This wheel leads a 7.2 mm camera cable over the end of a boom and measures its depth: one turn must pay out 250 mm. It turns with a 12 mm shaft between two ball bearings, whose inner rings are 18.4 mm across and whose facing sides lie 29 mm either way from the wheel's middle plane. The fork that holds them is welded, so the far bearing may sit up to 0.6 mm out of place. The shaft has a flat, 10 mm long and 0.7 mm deep, centred 21 mm from the middle plane toward the near bearing. The cable loads the wheel with 600 N, or 1,100 N when the winch stalls, and may arrive 13° askew, wet and gritty. Yearly need: 200.

Depth accuracy sets the groove. For 250 mm a turn the cable's centre must run at 250 / 2π = 39.8 mm radius, so the groove's bottom lies 3.6 mm deeper, at 36.2 mm. Groove and bore are turned in one chucking from 6061-T6 bar, because any runout between them would show in the reading.

The groove's 4.2 mm radius is a little wider than the cable's 3.6 mm. Its flanks open at 35° to lead an askew cable back to the bottom, and the 92 mm rim stands 2.6 mm above the cable.

The hub fills the space between the bearings. Its 17 mm end bosses touch only the inner rings. The near end has 0.15 mm of play and the far end 0.75 mm, which takes up the fork's scatter. An M5 set screw in the 28 mm hub bears on the shaft's flat.

CAD program (build123d, mm):

```python
"""Sheave."""

import math
from build123d import *

PLATE_T = 4
CABLE_D = 7.2
BRACKET_W = 90
SHEAVE_TURN = 250  # cable paid out by one turn of the sheave
SHEAVE_PITCH_R = SHEAVE_TURN / 2 / math.pi
SHEAVE_D, SHEAVE_W, GROOVE_R, GROOVE_FLANK = 92, 26, 4.2, 35
SHEAVE_HUB_D = 28
SHEAVE_BOSS_D = 17
SHEAVE_SCREW_AT = 21
SHEAVE_BEARING = (12, 32, 10, 18.4)  # 6201-2RS: bore, outside, width, inner ring
HOUSING_L = 12
HOUSING_Y = BRACKET_W / 2 - PLATE_T - HOUSING_L
SHEAVE_HALF = HOUSING_Y - 0.15
SHEAVE_FLOAT = 0.6  # the far bearing floats by this much each way, for the welded fork's scatter
SHEAVE_FAR = SHEAVE_FLOAT - SHEAVE_HALF
CUT = Mode.SUBTRACT
LOW = (Align.CENTER, Align.CENTER, Align.MIN)
CENTRE = ((0, 0),)
ALONG_Y = Plane(origin=(0, 0, 0), x_dir=(0, 0, 1), z_dir=(0, 1, 0))  # places are (z, x)


def rod(d, start, end, at=CENTRE, plane=Plane.XY, mode=Mode.ADD):
    """Round bosses from start to end along the plane's normal."""
    with Locations(*[plane.location * Pos(x, y, min(start, end)) for x, y in at]):
        Cylinder(d / 2, abs(end - start), align=LOW, mode=mode)


def hole(d, start, end, at=CENTRE, plane=Plane.XY):
    rod(d, start, end, at, plane, CUT)


def half_section(contour):
    """The sketch of a turned shape, from its corners as (diameter, z)."""
    with BuildSketch(Plane.XZ) as section:
        with BuildLine():
            Polyline(*[(d / 2, z) for d, z in contour], close=True)
        make_face()
    return section.sketch


def to_axis(contour):
    """The half section between an outside or inside contour and the axis."""
    return half_section([(0, contour[0][1]), *contour, (0, contour[-1][1])])


def sheave_side(end):
    """From the boss that meets the bearing's inner ring to the rim."""
    return [(SHEAVE_BOSS_D - 0.6, end), (SHEAVE_BOSS_D, end - 0.3), (SHEAVE_BOSS_D, SHEAVE_HALF - 1.5), (SHEAVE_HUB_D - 1, SHEAVE_HALF - 1.5),
            (SHEAVE_HUB_D, SHEAVE_HALF - 2), (SHEAVE_HUB_D, SHEAVE_W / 2), (SHEAVE_D - 2, SHEAVE_W / 2), (SHEAVE_D, SHEAVE_W / 2 - 1)]


SHEAVE_SIDE, SHEAVE_FAR_SIDE = sheave_side(SHEAVE_HALF), [(d, -z) for d, z in sheave_side(-SHEAVE_FAR)]
GROOVE_CENTRE = SHEAVE_PITCH_R - CABLE_D / 2 + GROOVE_R


def mouths(d, start, end, lead=0.4):
    """The contour of a bore with a lead-in at each end."""
    return [(d + 2 * lead, start), (d, start + lead), (d, end - lead), (d + 2 * lead, end)]


flank = math.radians(GROOVE_FLANK)
foot = (GROOVE_CENTRE - GROOVE_R * math.sin(flank), GROOVE_R * math.cos(flank))
mouth = (SHEAVE_D / 2 + 1, foot[1] + (SHEAVE_D / 2 + 1 - foot[0]) * math.tan(flank))
with BuildPart() as sheave:
    revolve(to_axis(SHEAVE_FAR_SIDE + SHEAVE_SIDE[::-1]), Axis.Z)
    with BuildSketch(Plane.XZ):
        with BuildLine():
            ThreePointArc(foot, (GROOVE_CENTRE - GROOVE_R, 0), (foot[0], -foot[1]))
            Polyline((foot[0], -foot[1]), (mouth[0], -mouth[1]), mouth, foot)
        make_face()
    revolve(axis=Axis.Z, mode=CUT)
    revolve(to_axis(mouths(SHEAVE_BEARING[0], SHEAVE_FAR, SHEAVE_HALF)), Axis.Z, mode=CUT)
    hole(5, 0, SHEAVE_HUB_D, [(SHEAVE_SCREW_AT, 0)], ALONG_Y)

result = sheave.part
```
